Over the round circuit board in each robot joint, something has to steady a magnet ring that turns at up to 50 rpm and hold the wires that come up through its middle. Heights count from the board's upper face: the ring's hub is 19.96 mm across and reaches from 5.4 to 8.4 mm, with a wider disc, 34 mm across, below it. Three threaded M2.5 rods end under the board on a 21 mm radius, a solenoid of 8 by 10 mm stands through the board on a 21.5 mm radius midway between two of them, and the wires sit in a rubber grommet for a 6.5 mm hole in a 1.5 mm panel. The guide must come off with the wires still plugged in; seven go into each robot, 14,000 a year.

Bearing and wire holder can be one piece if the material slides well, so I mould it in acetal. At 50 rpm a 20 mm hub rubs at only 0.05 m/s, which needs no separate bushing.

A collar hangs from the top plate and surrounds the hub from 5.9 mm upward, 0.5 mm clear of the disc. Its 20 mm bore is bored out after moulding, because shrinkage would spoil a clearance of 0.04 mm.

The plate is 1.5 mm thick to suit the grommet and lies 0.5 mm above the hub. Three arms reach out to posts over the rods; between them the plate is only 14 mm in radius, which leaves the solenoid free. The 2.8 mm screw holes give the play to centre the collar on the hub before tightening.

A slot about 4 mm wide runs from the middle to the edge, through plate and collar, so the guide slips off the wires sideways.

The model, in CadQuery:

```python
"""Guide. Stands over the board and holds the wires' grommet; its slot lets it come off the wires.

Its collar is bored after moulding and is the plain bearing of the output encoder's hub, on which it centres before its screws are tightened."""

from math import radians, tan
import cadquery as cq

EDGE = 0.4
GROMMET_HOLE = 6.5
GROMMET_PANEL = 1.5
TOP_CIRCLE = 21
GUIDE_TOP = 10.4
ENCODER_HUB = 10
COLLAR_AT = 5.9
CLEAR = {2: 2.3, 2.5: 2.8, 3: 3.4, 4: 4.5, 5: 5.5, 6: 6.6}


def peg(z, way, d, length, draft):
    """Round bodies on the top circle, from a height up (1) or down (-1); with draft they widen on their way."""
    cone = cq.Solid.makeCone(
        d / 2, d / 2 + length * tan(radians(draft)), length, cq.Vector(0, 0, z), cq.Vector(0, 0, way)
    )
    return cq.Workplane("XY").polarArray(TOP_CIRCLE, 0, 360, 3).eachpoint(lambda loc: cone.moved(loc))


stock = 0

under = GUIDE_TOP - GROMMET_PANEL
top = (
    cq.Sketch()
    .circle(14)
    .parray(TOP_CIRCLE / 2, 0, 360, 3)
    .slot(TOP_CIRCLE, 7.4)
    .reset()
    .clean()
    .circle(GROMMET_HOLE / 2, mode="s")
)
plate = cq.Workplane("XY", origin=(0, 0, under)).placeSketch(top).extrude(GROMMET_PANEL)

bore = [(ENCODER_HUB - 1.3 * stock, under), (ENCODER_HUB - stock, COLLAR_AT + EDGE + stock), (ENCODER_HUB + EDGE, COLLAR_AT)]
collar = (
    cq.Workplane("XZ")
    .polyline([*bore, (ENCODER_HUB + 1.6, COLLAR_AT), (ENCODER_HUB + 1.7, under)])
    .close()
    .revolve(360, (0, 0, 0), (0, 1, 0))
)

slot = (
    cq.Workplane("YZ")
    .polyline([(-2.1, 5), (2.1, 5), (1.9, GUIDE_TOP + 1), (-1.9, GUIDE_TOP + 1)])
    .close()
    .extrude(-15)
)

guide = (
    plate.union(collar)
    .union(peg(0, 1, 6, GUIDE_TOP - 1, 1))
    .cut(peg(GUIDE_TOP, -1, CLEAR[2.5], GUIDE_TOP, 0.6))
    .cut(slot)
)

result = guide
```
